A spin coater's motor housing is open at the bottom. Design the cap that closes it and holds the lower bearing. Heights are from the housing's lower face.

- Housing: 68 mm across, 50 mm bore, free up to 5 mm; four M4 threads on a 58 mm circle, on the x and y axes.
- Bearing: 22 × 7 mm, from -4 to 3 mm. Its outer ring is pressed down by 19 N from a spring, and by 50 N more when the chuck is pushed on.
- The rotor runs 0.5 mm from the stator, so the bearing must be central.
- Vacuum block, below: 50 mm square, top face at -10 mm. Its 44 mm bore needs centring, and it has four 4.5 mm holes on a 58 mm circle, on the diagonals.
- A disc on the shaft has a 14 mm hub and a 22 mm shoulder at -12.2 mm. When the chuck is pulled, the cap must stop this shoulder after 0.2 mm.
- Dry, 15 to 35 °C; 120 a year.

The fits are round and have to be concentric, so the cap is turned from aluminium 6061 and its screw holes are milled. It stays bare, as the place is dry.

The bearing seat and the 49.97 mm spigot lie on the same side and can be cut in one clamping. The spigot's 0.03 mm of play can put the bearing 0.015 mm off centre, little beside the rotor's 0.5 mm gap.

Under the bearing the bore narrows to 19 mm. The ledge takes 69 N on π/4 × (22² - 19²) = 97 mm², or 0.7 MPa. The bore clears the disc's hub by 2.5 mm, and its lower rim, at -12 mm, is the stop for the disc's shoulder.

That rim belongs to a 43.97 mm register, 2 mm long, which centres the vacuum block. The flange between is 10 mm thick. It has four counterbored holes for the screws into the housing, and on the diagonals four M4 threads right through for the block.

The model, in CadQuery:

```python
"""Bearing cap. Spigots centre it in the housing and the vacuum block on it"""

import cadquery as cq

CLEAR = {3: 3.4, 4: 4.5, 5: 5.5}
BREAK, LEAD_IN = 0.3, 0.5  # chamfers on free edges and on fits
PLAY = 0.03  # of spigots and slide fits, off the shaft
BEARING_D = 22
STATOR_D = 50
BODY_D = 68
BOLT_CIRCLE = 58
CAP_T = 10
CAP_SPIGOT = 4
CAP_REGISTER = 2
CAP_BORE = 19
CAP_COUNTERBORE = (8, 4.5)
CHAMBER_D = 44
LOWER_BEARING_DROP = 4


def turned(*outline):
    """Revolves an outline of (diameter, height) about z."""
    half = cq.Workplane("XZ").polyline([(d / 2, z) for d, z in outline]).close()
    return half.revolve(360, (0, 0, 0), (0, 1, 0))


spigot, register, floor, low = STATOR_D - PLAY, CHAMBER_D - PLAY, -LOWER_BEARING_DROP, -CAP_T - CAP_REGISTER
cap = turned(
    (BEARING_D + 2 * LEAD_IN, CAP_SPIGOT), (spigot - 2 * LEAD_IN, CAP_SPIGOT), (spigot, CAP_SPIGOT - LEAD_IN), (spigot, 0),
    (BODY_D - 2 * BREAK, 0), (BODY_D, -BREAK), (BODY_D, BREAK - CAP_T), (BODY_D - 2 * BREAK, -CAP_T),
    (register, -CAP_T), (register, low + LEAD_IN), (register - 2 * LEAD_IN, low),
    (CAP_BORE, low), (CAP_BORE, floor), (BEARING_D, floor), (BEARING_D, CAP_SPIGOT - LEAD_IN),  # bearing seat, H7
)

underside = cq.Workplane(cq.Plane(origin=(0, 0, -CAP_T), xDir=(1, 0, 0), normal=(0, 0, -1)))
result = (
    cap.copyWorkplane(underside)
    .polarArray(BOLT_CIRCLE / 2, 0, 360, 4)
    .cboreHole(CLEAR[4], *CAP_COUNTERBORE)
    .copyWorkplane(underside)
    .polarArray(BOLT_CIRCLE / 2, 45, 360, 4)
    .hole(4)  # M4
)
```
